An open steady on a cylindrical grinder needs a jaw that is lifted under slender turning work to carry it, from 60 mm diameter down to 16 mm. Measured from the work axis, the jaw turns on a fixed 9.96 mm stud 80 mm in front and 30 mm below, with 10 mm between the stud's head and the casting; a hand screw 112 mm below pushes it rearward with a flat 13 mm tip, which starts 30 mm in front and can advance 26 mm, and the jaw must follow the screw back by itself, while a 400 mm grinding wheel meets the work from behind at axis height, and a second hand screw with the same tip backs the work from the front at that height. It works in coolant and grit under at most 360 N, of which 200 N is the weight of a 60 x 900 mm steel shaft and 160 N comes from the wheel, and we need 200 a year.

The screw pushes rearward but the work must rise, so the jaw is a bell crank. Its weight lies behind the stud and keeps its heel on the screw.

Steel work turns on it, so it is tin bronze, which wears before it scores the shaft and runs on the stud without a bush. At 200 a year it is milled from flat bar and reamed, with no tooling.

The pad's face lies on a line through the pivot. For 16 mm work the jaw swings about 15 degrees, and the contact moves only from 80 to 85 mm from the pivot, still on the flat. The heel runs 20 mm below the screw's axis, because the contact slides down it by about 11 mm. The pad ends 7.5 mm behind the work axis; under 16 mm work it clears the wheel by about 3 mm.

A thickness of 9.8 mm leaves 0.2 mm of side play. The screw's 360 x 80/82 = 351 N bends the leg with 351 x 36 / (9.8 x 27.1²/6) = 11 N/mm², which is little for bronze.

The model, in CadQuery:

```python
"""Steady jaw. A bell crank; its weight keeps its heel on the lower screw's tip."""

import cadquery as cq

FLOAT = 0.2
STEADY_REACH = 30
OPEN_STEADY_SCREWS = (0, -112)
JAW_PIVOT = (-80, -30)
STEADY_JAW_HALF = 5

(y, z), heel = JAW_PIVOT, OPEN_STEADY_SCREWS[1] - 20

# corners (y, z, radius)
corners = [
    (y - 13, z + 12, 10),
    (y + 8, z + 12, 10),
    (y + 24, z - 8, 10),
    (-12, z - 8, 10),
    (-4, -STEADY_REACH, 2),
    (8, -STEADY_REACH, 2),
    (14 - STEADY_REACH, heel, 6),
    (-STEADY_REACH, heel, 2),
    (-STEADY_REACH, z - 40, 10),
    (y - 13, z - 10, 10),
]

jaw = (
    cq.Workplane("YZ")
    .polyline([(u, v) for u, v, _ in corners])
    .close()
    .pushPoints([JAW_PIVOT])
    .circle(10 / 2)
    .extrude(STEADY_JAW_HALF - FLOAT / 2, both=True)
)
for u, v, radius in corners:
    jaw = jaw.edges(cq.selectors.NearestToPointSelector((0, u, v))).fillet(radius)

result = jaw
```
